This part holds the spring striker that signals a blown fuse link. Distances run back from its front end.

- Lid: a 14.1 mm copper socket grips it from 1.6 to 3.4 mm.
- Pin: 10 mm across, travels 35 mm forward. Its 45° shoulder, widening to 11.4 mm, must stop at 4.9 mm, with up to 1.9 J behind it.
- Silicone O-ring on the pin, 2 mm cord, centred at 1.7 mm; squeeze 10 to 30%.
- Catch: a loose sleeve, 12.9 mm across.
- Flat washer behind the spring: 12.6 mm across, rear face at 80.6 mm, pushing back with up to 80 N.
- A 12 mm ceramic bush is pulled against the rear end. Its 5 mm ceramic tube runs forward on the axis.
- Pass a 16 mm hole from 38 mm back.
- Conduct firing current from washer to lid.
- No heat once seal and spring are inside.
- 30,000 a year.

Seal, catch, pin and spring must all go in, then stay in without heat. So the housing starts as an open length of stock brass tube, 14 x 0.5 mm. It is brazed into its lid while empty and silver-plated. A bead and two end lips are then rolled cold as it is loaded.

The 13 mm bore leaves 0.05 mm around the catch. Around the pin it leaves 1.5 mm for the 2 mm O-ring, a squeeze of 25%. Outside, 14 mm clears the 16 mm hole by 1 mm all round.

The bead narrows the bore to 10.4 mm. The pin's body passes and its 11.4 mm skirt cannot. Its flank slopes at 45° like the pin's shoulder, so they meet on a narrow ring and not on a sharp edge. The bead also backs the O-ring, which the front lip keeps in.

The rear lip's 10 mm hole leaves a flat ledge 1.2 mm wide under the washer. At 80 N its root sees 80/(π × 13 × 0.5) = 4 MPa of shear. Bending governs: the spring presses the washer onto the lip's inner edge, 1.5 mm from the bore, which gives 6 × 80 × 1.5/(π × 13 × 0.5²) = 71 MPa. Brass tube softened by brazing yields at about 100 MPa, and cold rolling hardens the lip again, so it holds.

CAD program (CadQuery, mm):

```python
"""Striker housing. Stock tube. A rolled bead stops the pin, the front lip keeps the O-ring and the rear lip carries the washer."""

from math import radians, sin, sqrt, tan
import cadquery as cq

CONTACT_L = 33
BODY_L = 442
CAP_T = 1
NOSE_R = 5
NOSE_ANGLE = 70
PIN_T = 0.7
PIN_HOLE = 10.6
PIN_SUNK = 0.5
HOUSING_D, HOUSING_T, HOUSING_HOLE, HOUSING_SUNK, HOUSING_BEND_R = 14, 0.5, 10, 1.1, 0.8
GLAND_L = 3.4
STOP_DEPTH = 1.4
SPRING_L = 72
SEAT_L = 7.5
WASHER_T = 1
NOSE_L = NOSE_R * sin(radians(NOSE_ANGLE))
LID_AT = BODY_L / 2 + CONTACT_L - NOSE_L + NOSE_R - CAP_T
HOUSING_AT, PIN_AT = LID_AT - HOUSING_SUNK, LID_AT - PIN_SUNK
SEAT_AT = PIN_AT - PIN_T - SEAT_L
SPRING_AT = SEAT_AT - SPRING_L
BUSH_AT = SPRING_AT - WASHER_T - HOUSING_T
HOUSING_R, HOUSING_L = HOUSING_D / 2, HOUSING_AT - BUSH_AT
HOUSING_STOP = [(HOUSING_R, -GLAND_L),
                (HOUSING_R - STOP_DEPTH, -GLAND_L - STOP_DEPTH),
                (HOUSING_R, -GLAND_L - 2 * STOP_DEPTH)]
HOUSING_WALL = [(PIN_HOLE / 2, 0), (HOUSING_R, 0), *HOUSING_STOP,
                (HOUSING_R, -HOUSING_L), (HOUSING_HOLE / 2, -HOUSING_L)]

# inside of the wall, from the rear lip back to the front lip
bore_r = HOUSING_R - HOUSING_T
groove_r = HOUSING_R - STOP_DEPTH  # bottom of the bead, outside
crest_r = groove_r - HOUSING_T * sqrt(2)  # top of the bead, inside
shift = HOUSING_T * tan(radians(22.5))  # the bead's flanks stand at 45 degrees
inner = [(HOUSING_HOLE / 2, -HOUSING_L + HOUSING_T),
         (bore_r, -HOUSING_L + HOUSING_T),
         (bore_r, -GLAND_L - 2 * STOP_DEPTH - shift),
         (crest_r, -GLAND_L - STOP_DEPTH),
         (bore_r, -GLAND_L + shift),
         (bore_r, -HOUSING_T),
         (PIN_HOLE / 2, -HOUSING_T)]


def at_radius(*radii):
    return lambda edge: any(abs(edge.radius() - r) < 1e-3 for r in radii)


result = (
    cq.Workplane("XZ")
    .polyline(HOUSING_WALL + inner)
    .close()
    .revolve(360, (0, 0, 0), (0, 1, 0))
    # inside of each bend
    .edges("%CIRCLE")
    .filter(at_radius(bore_r, groove_r))
    .fillet(HOUSING_BEND_R - HOUSING_T)
    # outside of each bend
    .edges("%CIRCLE")
    .filter(at_radius(HOUSING_R, crest_r))
    .fillet(HOUSING_BEND_R)
)
```
